This is the floor of an indoor delivery robot that weighs 108 kg laden; measure from its centre, x across and y along. Two frame walls stand on it, each held by M5 screws at x ±64, y −220, −120, −5, 120 and 220, and four pivot posts at (±90, ±110), each on two M6 18 mm apart along y, bring in about 270 N each. Drive wheels 46 wide and 165 mm across, at x ±170, y 0, must drop out downward, with room for a hand inboard to reach their plugs; castors at (±143, ±195) sweep a 60 mm radius and rock a little along y. Travel buffers 25 mm across strike it at (±122, −49). It also takes M12 sensors at (±164, ±272), a speaker on M3 at (±32, −224), and round its rim a rubber edge made for 4 mm plate, within a 432 x 590 mm skin with 80 mm corners. We need 200 a year, for dry indoor use.

The rubber edge settles the thickness at 4 mm, and the skin settles the outline: 428 x 586 mm, 2 mm inside it all round. S235 is laser-cut flat, since everything that needs height is screwed on.

The wheel slots are 54 x 170 mm, which leaves 4 mm beside the tyre and lets the full 165 mm wheel fall through. Each opens inboard into a hand hole that reaches to x 84. The castor slots are 124 mm wide for the 60 mm sweep and 140 long for the rocking. They leave a strip of 9 mm at the plate's edge, but the posts and walls load the plate further in. The ground under the buffers stays solid.

Three windows along the middle save weight, and three short slots let the speaker's sound out. The speaker's M3 holes are tapped. Hands reach through this plate, so its edges must be broken by 0.3 mm on both faces before powder coating; the model draws them sharp.

The model, in CadQuery:

```python
"""Base plate."""

import cadquery as cq

BASE_W, BASE_L, BASE_R = 432, 590, 80
PLATE_T = 4
PLATE_INSET = 2
WALL_X = 80
WALL_SCREW_X, WALL_SCREW_Y = 64, (-220, -120, -5, 120, 220)  # lower flange
WALL_SCREWS = [(s * WALL_SCREW_X, y) for s in (1, -1) for y in WALL_SCREW_Y]
WHEEL_SLOT, HAND_HOLE_X, HAND_HOLE_Y = 170, 84, (-28, 78)  # from below a hand pulls the motor's plugs, and the wheel drops out with its leads
CLIFFS = [(a * 164, b * 272) for b in (-1, 1) for a in (1, -1)]  # each 97 ahead of a trailing castor's contact and 21 outboard of it
WHEEL_W = 46
TRACK = 340
CASTOR_X = 143
CASTOR_Y = 195
CASTOR_ROOM = (140, 124)
CASTORS = [(a * CASTOR_X, b * CASTOR_Y) for b in (-1, 1) for a in (1, -1)]
PIVOT_Y = 110
PIVOT_POST = (20, 35, 134)
POST_SCREW_PITCH = 18
TRAY_WINDOW = (96, 86)
TRAY_WINDOW_PITCH = 98
SPEAKER_PITCH = (64, 0)
SPEAKER_AT = (0, -224)
CLEAR = {3: 3.4, 4: 4.5, 5: 5.5, 6: 6.6, 8: 9}


def grid(pitch, at=(0, 0)):
    """The corners of a hole pattern; two places if one pitch is 0."""
    return sorted({(at[0] + a * pitch[0] / 2, at[1] + b * pitch[1] / 2) for a in (-1, 1) for b in (-1, 1)})


def rounded(points, width, length, radius):
    """Rounded rectangles at points, as thick as the plate."""
    return cq.Workplane("XY").pushPoints(points).rect(width, length).extrude(PLATE_T).edges("|Z").fillet(radius)


PIVOT_POSTS = [(a * (WALL_X + PIVOT_POST[0] / 2), b * PIVOT_Y) for b in (-1, 1) for a in (1, -1)]
FOOT_SCREWS = [p for at in PIVOT_POSTS for p in grid((0, POST_SCREW_PITCH), at)]
FLOOR_UNIT_SCREWS = grid(SPEAKER_PITCH, SPEAKER_AT)

CLIFF = (12, 15, 2, 30, 8, 0.5)

wheel_slots = rounded(grid((TRACK, 0)), WHEEL_W + 8, WHEEL_SLOT, 6)
hand_holes = rounded(
    grid((TRACK / 2 + HAND_HOLE_X, 0), (0, sum(HAND_HOLE_Y) / 2)),
    TRACK / 2 - HAND_HOLE_X,
    HAND_HOLE_Y[1] - HAND_HOLE_Y[0],
    10,
)
tray_windows = rounded([(0, i * TRAY_WINDOW_PITCH) for i in (-1, 0, 1)], *TRAY_WINDOW, 10)  # windows that save weight

plate = (
    rounded([(0, 0)], BASE_W - 2 * PLATE_INSET, BASE_L - 2 * PLATE_INSET, BASE_R - PLATE_INSET)
    .cut(wheel_slots)
    .cut(hand_holes)
    .cut(tray_windows)
)

# Round holes
for points, d in (
    (WALL_SCREWS, CLEAR[5]),
    (FOOT_SCREWS, CLEAR[6]),
    (FLOOR_UNIT_SCREWS, 3),
    (CLIFFS, CLIFF[0] + 0.2),
):
    plate = plate.cut(cq.Workplane("XY").pushPoints(points).circle(d / 2).extrude(PLATE_T))

# Castor openings and speaker slots
castor_room = cq.Workplane("XY").pushPoints(CASTORS).slot2D(*CASTOR_ROOM, 90).extrude(PLATE_T)
speaker_slots = (
    cq.Workplane("XY")
    .pushPoints([(SPEAKER_AT[0], SPEAKER_AT[1] + i * 9) for i in (-1, 0, 1)])
    .slot2D(30, 4.5)
    .extrude(PLATE_T)
)

result = plate.cut(castor_room).cut(speaker_slots)
```
